The shaft of a servo motor turns at up to 6,000 rpm and passes 8.37 N m to a hub, with 392 N across it at 17.5 mm and 147 N along it; levels count from the mounting face, plus toward the tip. The hub needs 19 h6 to +35, a 6 x 6 x 25 key and an M5 thread 15 deep; a seal for a 20 mm shaft sits from +2.5 to -4.5, a bearing of 20 mm bore from -8 to -20, a rotor core and its end plates of 22 mm bore from -21.5 to -67.5, with a tab 2.95 mm wide reaching in to 10.1 mm from the axis, and a bearing of 15 mm bore from -81.7 to -92.7. A holder with a 7.98 mm pilot 4.5 long and an M6 stud reaching 14 mm in clamps the last bearing's inner ring from behind; we need 50,000 a year.

I turn it from C45, which is strong enough and can be hardened locally under the seal; then all seats are ground between centres. The belt bends it with 392 x 31.5 = 12.3 N m at the front bearing, or 16 MPa. The key leaves a 15.5 mm core, which sees 11 MPa of torsion.

Each part slides on from its own end. From the front come 19, then 19.9 under the seal, so that the bearing passes the track freely, then 20.01 for a light press. A 25 mm collar, 1.5 mm long, stops bearing and core from either side. Behind it the core's seat is 22.05 mm, with a 3 mm keyway for the tab, then a 19.5 mm neck and 15.01 mm.

The shaft ends at -92.2, 0.5 mm short of the bearing's face, so the holder clamps the ring and not the shaft.

The part in FreeCAD (millimetres):

```python
"""Shaft. From the flange face."""

import math
import FreeCAD as App
import Part
from FreeCAD import Vector

FRONT_L = 12.5
HOUSING_L = 72.5
REAR_L = 8.5
REAR_Z = -FRONT_L - HOUSING_L
LEAD_IN = 0.5
SHAFT_D, SHAFT_OUT = 19, 35
KEY_W, KEY_L, KEY_FLOOR, KEY_SETBACK = 6, 25, 6, 0.5
KEYWAY_W = KEY_W - 0.04  # the tight end of P9
TIP_THREAD, TIP_THREAD_L = 5, 15
HUB_STOP_Z = 4.5  # a square shoulder keeps the driven hub off the motor's front, which stands out to +3
FRONT_BEARING = (20, 42, 12, 27)  # 6004
REAR_BEARING = (15, 35, 11, 21.4)  # 6202
BEARING_FIT = 0.01  # with h5, the seats on the shaft come out as k5
TRACK_D, TRACK_Z = 19.9, -6.5  # the seal's track is 20 h11 at its low end, so that the bearing passes over it freely
WAVE_H = 2
WAVE_Z = -6
FRONT_BEARING_Z = WAVE_Z - WAVE_H - FRONT_BEARING[2]
RECESS_DEPTH = 1
RECESS_Z = -REAR_L + RECESS_DEPTH
CLAMP_NIP = 0.2  # the rear bearing stands this proud of the recess round its seat in the motor's rear shield, and may be 0.12 narrower
REAR_BEARING_Z = REAR_Z + RECESS_Z - CLAMP_NIP
SHEET, SHEETS = 0.5, 86  # bonded by their baking varnish; each stack is held to half a sheet
STACK = SHEET * SHEETS
STACK_Z = -66
CORE_SEAT_D, CORE_FIT, COLLAR_D, SHAFT_NECK_D = 22, 0.05, 25, 19.5
CORE_KEYWAY_W = 3
CORE_KEYWAY_FLOOR = 10
BALANCE_T = 1.5
SHAFT_END_Z = REAR_BEARING_Z + 0.5  # short of the bearing's face, so that the magnet holder clamps its inner ring
END_BORE, END_BORE_L, END_CENTRE, END_THREAD, END_THREAD_L = 8, 5, 9.5, 6, 15.5


def lean(depth, angle):
    return depth * math.tan(math.radians(angle))


def section(points):
    """A half section of (radius, z) points, to revolve about z."""
    corners = [Vector(r, 0, z) for r, z in points]
    return Part.Face(Part.makePolygon(corners + corners[:1]))


def rims(part, *places):
    """The part's circular edges at these (diameter, level)."""
    return [e for e in part.Edges if isinstance(e.Curve, Part.Circle)
            and any(abs(e.Curve.Radius - d / 2) + abs(e.Curve.Center.z - z) < 0.01 for d, z in places)]


def tapped(z, d, pitch, depth, way):
    """A blind tapped hole from level z: the thread, and the core drill deeper by two pitches."""
    core, drilled = (d - pitch) / 2, depth + 2 * pitch
    start, axis = Vector(0, 0, z), Vector(0, 0, way)
    thread = Part.makeCylinder(d / 2, depth, start, axis)
    drill = Part.makeCylinder(core, drilled, start, axis)
    point = Part.makeCone(core, 0, lean(core, 20), start + axis * drilled, axis)
    return thread.multiFuse([drill, point])


def keyway(width, floor, height, round_z, open_z):
    """A keyway's cutter, from y = floor outwards, with a round end centred at round_z and a square one at open_z."""
    r = width / 2
    tip_z = round_z + math.copysign(r, round_z - open_z)
    a, b = Vector(-r, floor, open_z), Vector(-r, floor, round_z)
    c, d = Vector(r, floor, round_z), Vector(r, floor, open_z)
    outline = Part.Wire([
        Part.makeLine(a, b),
        Part.Arc(b, Vector(0, floor, tip_z), c).toShape(),
        Part.makeLine(c, d),
        Part.makeLine(d, a),
    ])
    return Part.Face(outline).extrude(Vector(0, height, 0))


def shaft_steps():
    """Diameter, front end and rear end of each length of the shaft."""
    collar_end, seat_end = STACK_Z + STACK + BALANCE_T, STACK_Z - BALANCE_T - 1
    shoulder = REAR_BEARING_Z + REAR_BEARING[2]
    return [(SHAFT_D, SHAFT_OUT, HUB_STOP_Z), (TRACK_D, HUB_STOP_Z, TRACK_Z), (FRONT_BEARING[0] + BEARING_FIT, TRACK_Z - LEAD_IN, FRONT_BEARING_Z),
            (COLLAR_D, FRONT_BEARING_Z, collar_end), (CORE_SEAT_D + CORE_FIT, collar_end, seat_end), (SHAFT_NECK_D, seat_end, shoulder),
            (REAR_BEARING[0] + BEARING_FIT, shoulder, SHAFT_END_Z)]


CORE_KEYWAY_Z = STACK_Z + STACK - 0.1  # the middle of its round end

steps = *_, (core_d, _, core_end), _, (rear_d, _, _) = shaft_steps()
profile = section([(0, SHAFT_OUT), *[(d / 2, z) for d, front, rear in steps for z in (front, rear)], (0, SHAFT_END_Z)])
shaft = profile.revolve(Vector(0, 0, 0), Vector(0, 0, 1), 360)
shaft = shaft.makeChamfer(LEAD_IN, rims(shaft, (SHAFT_D, SHAFT_OUT), (core_d, core_end), (rear_d, SHAFT_END_Z)))

# for the rotor sheets' tabs
shaft = shaft.cut(keyway(CORE_KEYWAY_W, CORE_KEYWAY_FLOOR, CORE_KEYWAY_W, CORE_KEYWAY_Z, core_end - 1))
key_end = SHAFT_OUT - KEY_SETBACK - KEY_L
shaft = shaft.cut(keyway(KEYWAY_W, KEY_FLOOR, KEY_W, key_end + KEYWAY_W / 2, SHAFT_OUT + 1))

shaft = shaft.cut(tapped(SHAFT_OUT, TIP_THREAD, 0.8, TIP_THREAD_L, -1))
shaft = shaft.cut(tapped(SHAFT_END_Z, END_THREAD, 1, END_THREAD_L, 1))
shaft = shaft.cut(Part.makeCylinder(END_BORE / 2, END_BORE_L, Vector(0, 0, SHAFT_END_Z)))
for z, way, d in ((SHAFT_OUT, -1, TIP_THREAD + 2), (SHAFT_END_Z, 1, END_CENTRE)):  # 60 degree centres
    shaft = shaft.cut(Part.makeCone(d / 2, 0, lean(d / 2, 60), Vector(0, 0, z), Vector(0, 0, way)))

result = shaft.removeSplitter()
Part.show(result)
```
